Driven spur wheel between a servo motor and the long tube shaft that pitches a robot's wrist.

- Axial datum: the spacer against which the wheel seats.
- Shaft: 40 mm seat that ends at 28 mm, with a 12 x 8 x 22 key that starts at 1 mm. The seat is 0.02 mm oversize: this press fit alone keeps the wheel against the spacer.
- Pinion: module 2, 30 teeth, 20°, 68 mm away; its teeth lie from 15 to 34 mm.
- Up to 4 mm the wheel turns inside a 68 mm bore.
- Another wheel follows on the same axis: its 32 mm hub begins at 29 mm and its teeth at 36.
- Torque at this wheel: 12 N m steady, 38 at peak, both ways, at up to 2,700 rpm.
- Grease, sealed room.
- 400 a year.

The centre distance fixes the teeth: 2 x 68 / 2 - 30 = 38. Their face runs from 16 to 34 mm, all of it under the pinion's, and stops 2 mm short of the next wheel's teeth.

The key sits near the spacer, though, mostly behind the teeth. So a 58 mm hub, 16 mm long, reaches back to it and passes inside the 68 mm bore. Above the keyway it still has 5.7 mm of wall. The 40 mm bore goes right through; beyond the shaft's end it leaves room for the neighbour's 32 mm hub.

Peak torque puts 1,000 N on the teeth, which is light for an 18 mm face. Wear matters more: the pitch line runs at nearly 11 m/s and reverses constantly. I therefore turn and hob it from 16MnCr5, broach the keyway, case-harden it and grind the bore, which hardening would leave out of true. Its limits are 40 mm +0/-0.01, for a press of 0.02 to 0.03 mm on the seat. An H7 bore could come out 0.025 mm over and sit loose, and the wheel could then creep the 2 mm to its neighbour's teeth.

The part in CadQuery (millimetres):

```python
"""Pitch wheel."""

import math
import cadquery as cq

LEAD_IN = 0.5  # chamfer on bores, spigots and shaft ends


def polar(radius, angle):
    return radius * math.cos(math.radians(angle)), radius * math.sin(math.radians(angle))


KEY_WIDTH, KEY_IN_HUB = 12, 3.3  # DIN 6885 A
WHEEL_SEAT = 40
PRESSURE_ANGLE, BACKLASH = 20, 0.12

MODULE, TEETH = 2, 38
SPAN = (16, 34)  # of the teeth, along z
HUB = 58


def gap_angle(module, teeth, radius):
    """Half the angle of an involute tooth gap at that radius, in degrees."""
    pressure, pitch_radius = math.radians(PRESSURE_ANGLE), module * teeth / 2
    there = math.acos(min(pitch_radius * math.cos(pressure) / radius, 1))
    return math.degrees((math.pi * module / 2 + BACKLASH) / (2 * pitch_radius) + math.tan(there) - there - math.tan(pressure) + pressure)


bottom, top = SPAN
hub, rim, bore = HUB / 2, MODULE * (TEETH + 2) / 2, WHEEL_SEAT / 2
blank = (
    cq.Workplane("XZ")
    .polyline([
        (hub - LEAD_IN, 0),
        (hub, LEAD_IN),
        (hub, bottom),
        (rim - LEAD_IN, bottom),
        (rim, bottom + LEAD_IN),
        (rim, top - LEAD_IN),
        (rim - LEAD_IN, top),
        (bore + LEAD_IN, top),
        (bore, top - LEAD_IN),
        (bore, LEAD_IN),
        (bore + LEAD_IN, 0),
    ])
    .close()
    .revolve(360, (0, 0, 0), (0, 1, 0))
)

pitch_radius = MODULE * TEETH / 2
root, tip = pitch_radius - 1.25 * MODULE, pitch_radius + 1.2 * MODULE
foot = max(pitch_radius * math.cos(math.radians(PRESSURE_ANGLE)), root + 0.1)
radii = (root, foot, 0.6 * foot + 0.4 * tip, tip)
flanks = [[polar(r, 180 / TEETH + side * gap_angle(MODULE, TEETH, r)) for r in radii] for side in (-1, 1)]
gap = (
    cq.Workplane("XY", origin=(0, 0, bottom))
    .moveTo(*flanks[0][3])
    .threePointArc(flanks[0][2], flanks[0][1])
    .lineTo(*flanks[0][0])
    .lineTo(*flanks[1][0])
    .lineTo(*flanks[1][1])
    .threePointArc(flanks[1][2], flanks[1][3])
    .close()
    .extrude(top - bottom)
)
gaps = cq.Workplane("XY").polarArray(0, 0, 360, TEETH).eachpoint(lambda loc: gap.val().moved(loc))

keyway = cq.Workplane("XY").rect(bore + KEY_IN_HUB, KEY_WIDTH, centered=(False, True)).extrude(top)

result = blank.cut(gaps).cut(keyway)
```
